We need a cross member for the welded base of a motion platform. It joins two parallel tubes, each 50.8 mm wide and 76.2 mm high, whose centre lines are 739.6 mm apart. It meets both at a right angle, and its top and bottom must lie flush with theirs. A third tube of the same section butts on its side, 194.6 mm from the outer tube's centre line, and carries part of a leg's foot. At worst that tube brings 4 kN downward, and the legs add a pull of 4.6 kN along the member. The base stands indoors and is coated after welding. Quantity: 60 a year.

The member has to fill the gap between two tube faces and match their height, so I use the same 76.2 x 50.8 mm tube in S235, on edge. Its length is 739.6 - 50.8 = 688.8 mm. Both ends are sawn square, because it meets flat faces at a right angle, and a saw stop is all the tooling it needs.

The wall is 3 mm. If the floor gave no support, the 4 kN load 169 mm from one end would bend the tube by 4,000 x 169 x 520 / 689 = 510,000 N mm. Over a section modulus of about 14,800 mm³ that is 34 MPa. The pull adds 4,600 / 713 = 6 MPa. The yield is 235 MPa, so strength leaves ample room. There are no holes: the third tube is welded to the plain side.

The part in FreeCAD (millimetres):

```python
"""Base cross rib A. A length of frame tube along x, standing on z = 0."""

import FreeCAD as App
import Part
from FreeCAD import Vector

TUBE_H, TUBE_W, TUBE_R = 76.2, 50.8, 4
TUBE_WALL = 3
BASE_L = 2200
BASE_RAIL_X = (BASE_L - TUBE_W) / 2
BASE_RIBS_X = (-335, 305, 660)

length = BASE_RIBS_X[0] + BASE_RAIL_X - TUBE_W


def rounded_bar(width, height, radius):
    """A bar along x, centred on the tube's axis, with its long edges rounded."""
    corner = Vector(-length / 2, -width / 2, (TUBE_H - height) / 2)
    bar = Part.makeBox(length, width, height, corner)
    long_edges = [e for e in bar.Edges if abs(e.Length - length) < 1e-4]
    return bar.makeFillet(radius, long_edges)


outside = rounded_bar(TUBE_W, TUBE_H, TUBE_R)
inside = rounded_bar(TUBE_W - 2 * TUBE_WALL, TUBE_H - 2 * TUBE_WALL, TUBE_R - TUBE_WALL)
member = outside.cut(inside)

result = member
Part.show(result)
```
